Twelve wound teeth, set side by side, form a motor's stator but fall apart until they are in the housing, so a part at each end has to hold the circle shut; that makes 24,000 a year. From the stator's end face and axis, every tooth has a 2 mm hole at a radius of 37.2 mm, spaced 30° apart, under a plastic end cap 2 mm thick with a 2.4 mm slot over the hole. The caps' terminal bosses reach out to 36.1 mm, the housing's bore is 78 mm round the front part and 80 mm round the rear one, and the part stays in place for good beside coils at about 145 °C.

The room is a band 2.9 mm wide between the bosses and the housing at the front, the tighter end, next to live coils. An insulating plastic ring suits it, and PPS-GF40 holds its shape at 145 °C. It runs from 36.2 to 38.6 mm in radius and is 2 mm thick, which leaves 0.1 mm to the bosses and 0.4 mm to the bore there, and 1.4 mm at the rear.

Twelve pegs are moulded in one piece with it, so one push closes the whole circle. Each is 6 mm long: 2 mm to pass the cap and 4 mm in the steel. They are hexagons of 2.08 mm over the corners. In a 2 mm hole only the corners crush, which gives a grip without the force of a full round press fit twelve times over.

The peg ends are chamfered by 0.3 mm to find their holes, and the ring's sides lean 2° to leave the mould.

The part in CadQuery (millimetres):

```python
"""Retaining ring. z = 0 is its face on the caps, 2 mm out from the stator's end face; the pegs point to -z, into the steel."""

import math
import cadquery as cq

DRAFT = 1  # degrees; the ring's sides lean by twice this
TEETH = 12
PEG_R, PEG_D, PEG_L = 37.2, 2, 4  # for the retaining rings
PEG_PRESS = 0.08  # over the corners of the hexagonal pegs, which crush
CAP_FOOT_T = 2
RING_IN_R, RING_OUT_R, RING_T = 36.2, 38.6, 2


def slope(degrees):
    return math.tan(math.radians(degrees))


lean = RING_T * slope(2 * DRAFT)
ring = (
    cq.Workplane("XZ")
    .polyline([(RING_IN_R, 0), (RING_OUT_R, 0), (RING_OUT_R - lean, RING_T), (RING_IN_R + lean, RING_T)])
    .close()
    .revolve(360, (0, 0, 0), (0, 1, 0))
)
peg = (
    cq.Workplane("XY")
    .transformed(rotate=(0, 0, 30))
    .polygon(6, PEG_D + PEG_PRESS)
    .extrude(-CAP_FOOT_T - PEG_L)
    .faces("<Z")
    .chamfer(0.3)
)
pegs = cq.Workplane("XY").polarArray(PEG_R, 0, 360, TEETH).eachpoint(peg.val())

result = ring.union(pegs)
```
